On an underwater vehicle's frame, each forward lifting eye stands over a top rail of 316L tube, 31.75 mm outside with a 1.6 mm wall, and this part must spread the eye's load so that the thin rail is not dented or torn. The eye is a 7.94 mm plate square across the rail, with its shackle hole 56 mm above the rail's axis; a 25.4 mm strut arrives from below at the same station, leaning 9.5° inboard, and both will be cut to suit the part, while the nearest obstacle is a 25.4 mm guard leg whose axis lies 80 mm aft. One sling leg at 45° pulls with 0.8 kN upward and 0.8 kN horizontally, slanting inboard and aft, in salt water, and 50 parts are needed a year.

The horizontal 0.8 kN acts 56 mm above the rail's axis, so the eye tries to rock with 45 N m on a 1.6 mm wall. A flat pad would stiffen only the top. A sleeve right round the rail takes the eye above and the strut below on one thick wall, and the load passes between them with little help from the rail.

I saw it from seamless 316L tube, 38.1 mm outside with a 3 mm wall. The 32.1 mm bore slides over the 31.75 mm rail with a nominal 0.35 mm to spare, before the side frame is closed. It is welded to the rail at both ends, away from the eye.

At 110 mm long and centred on the eye, it ends 55 mm aft. The guard leg's skin is 67 mm aft, which leaves 12 mm for the weld. The ends are plain saw cuts, tumbled to take off the burr, so they need no machining. The bore may need it: a wall 10% too thick, which is within the usual tolerance for tube, takes 0.6 mm off the bore, and the part then won't slide on. Each part is tried on a piece of rail, and a tight one is bored out to 32.1 mm.

The model, in build123d:

```python
"""Bow doubler. Z runs forward along the rail's axis from the part's aft end; the eye stands at Z = 55."""

from build123d import *

DOUBLER_D = 38.1
DOUBLER_WALL = 3
BOW_DOUBLER_LENGTH = 110
STANDING = (Align.CENTER, Align.CENTER, Align.MIN)


def rod(d, z0, z1, mode=Mode.ADD):
    with Locations((0, 0, z0)):
        Cylinder(d / 2, z1 - z0, align=STANDING, mode=mode)


def holes(places, d, depth=None):
    with Locations(*places):
        Hole(d / 2, depth)


length = BOW_DOUBLER_LENGTH

with BuildPart() as part:
    rod(DOUBLER_D, 0, length)
    holes([(0, 0)], DOUBLER_D - 2 * DOUBLER_WALL)

result = part.part
```
